Both ends of a toothed drive belt meet on a printer's carriage, and this part must hold them there against a 74 N pull while letting depot staff change the belt. The belt is 6 mm wide and 1.4 mm thick. Its ends lie teeth down on a ridged rail that stands 8 mm over the carriage plate, is 6.4 mm wide at its foot and runs up and down through the origin. The plate has #4-40 nuts 8.5 mm to each side. Two arms swing close in front: anything more than 6 mm to either side of the middle, screw heads included, must stay under 6 mm high. Chamber air reaches 45 °C. The volume is 6,000 a year, three to a machine.

The rail's ridges take the 74 N; the clamp only has to keep the teeth from climbing out. So it is a saddle over rail and belt. Its roof is 9.3 mm above the plate, where rail and belt together measure 9.4 mm, and the 0.1 mm difference squeezes the belt as the screws go down.

The channel is 6.7 mm wide at its mouth, narrows with 1° of draft and is open at both ends for the belt. Walls and roof are 1.7 mm thick. The arms keep the sides low: the ears are 2.4 mm thick, which leaves 3.6 mm for a screw head and washer, and the tall part is only 10.1 mm wide. The ears' holes are 3.1 mm.

Glass-filled nylon stays stiff at 45 °C. The shape leaves a simple two-part mould without slides, which 6,000 a year can pay for.

The part in build123d (millimetres):

```python
"""Belt clamp. A saddle that holds both ends of the belt in the rail's ridges. Its ears lie low, so that the arms swing past it"""

from build123d import *

PLAY = 0.3  # of the channel over the rail, on the width
DRAFT = 1
HOLE4 = 3.1
CLAMP_T = 8.5
CLAMP_SIZE = (25, 22)
CLAMP_EAR = 2.4
CLAMP_WALL = 1.7
BELT_SQUEEZE = 0.1
PAD_W = 6.4
PAD_T = 8
BELT_T = 1.4
SUBTRACT = Mode.SUBTRACT


def holes(d, *points):
    with Locations(*points):
        Circle(d / 2, mode=SUBTRACT)


roof, room = PAD_T + BELT_T - BELT_SQUEEZE, PAD_W + PLAY
with BuildPart() as saddle:
    with BuildSketch():
        RectangleRounded(*CLAMP_SIZE, 6)
        holes(HOLE4, (-CLAMP_T, 0), (CLAMP_T, 0))
    extrude(amount=CLAMP_EAR, taper=DRAFT)
    with BuildSketch():
        Rectangle(room + 2 * CLAMP_WALL, CLAMP_SIZE[1])
    extrude(amount=roof + CLAMP_WALL, taper=DRAFT)
    with BuildSketch():
        Rectangle(room, 2 * CLAMP_SIZE[1])
    extrude(amount=roof, taper=DRAFT, mode=SUBTRACT)

result = saddle.part
```
